A robot's caster swivels on a vertical pin in two ball bearings. This part keeps their inner rings apart while a nut clamps the stack.

- Pin: 15 mm diameter, passing right through.
- Bearings: 15 x 32 x 9 mm, centres 40 mm apart; inner rings 20.4 mm outside diameter.
- The housing between the bearings is bored 28 mm and doesn't turn with the pin. The shoulders at the ends of this bore hold the outer rings 31 mm apart.
- An M10 lock nut on the pin's end presses ring, spacer and ring against a shoulder.
- The spacer may touch the inner rings only, never seals or outer rings.
- Indoors, greased bearings, no service in between.
- 800 a year.

Bearings 9 mm wide at 40 mm centres leave 31 mm between them, and that length is the one size that must be right: it sets both inner rings when the nut is tightened. It must never be shorter than the distance between the housing's shoulders, or the nut would press through the balls. So the spacer is turned to 31 +0.05/0 mm, and the shoulders must stand 31 0/-0.05 mm apart. A plain sleeve turned from free-cutting steel gives two square, parallel ends in one clamping, and 800 a year suit a bar lathe.

The bore is 15.5 mm, so it slides over the 15 mm pin and leaves the locating to the bearings. The outside is 20 mm, just under the inner rings' 20.4 mm, and stands 4 mm clear of the fixed housing.

Both outer edges have 0.5 mm chamfers, so the end faces bear from 15.5 to 19 mm, an area of 95 mm². Even a clamping force of 10 kN would give only 105 MPa there. Blackening is enough protection inside the closed housing.

CAD program (CadQuery, mm):

```python
"""Kingpin spacer."""

import cadquery as cq

LEAD_IN = 0.5
BEARING = (15, 32, 9, 20.4)  # 6002-2RS: bore, outside, width, inner ring's outside
KINGPIN_COLLAR_D = 20
SWIVEL_SPAN, SPACER_BORE = 40, 15.5  # at this span a laden caster climbs a 10 mm sill at a third of the bearings' static rating

result = (
    cq.Workplane("XY", origin=(0, 0, BEARING[2]))
    .circle(KINGPIN_COLLAR_D / 2)
    .extrude(SWIVEL_SPAN - BEARING[2])
    .faces("<Z or >Z")
    .edges()
    .chamfer(LEAD_IN)
    .faces(">Z")
    .workplane(origin=(0, 0, SWIVEL_SPAN))
    .hole(SPACER_BORE)
)
```
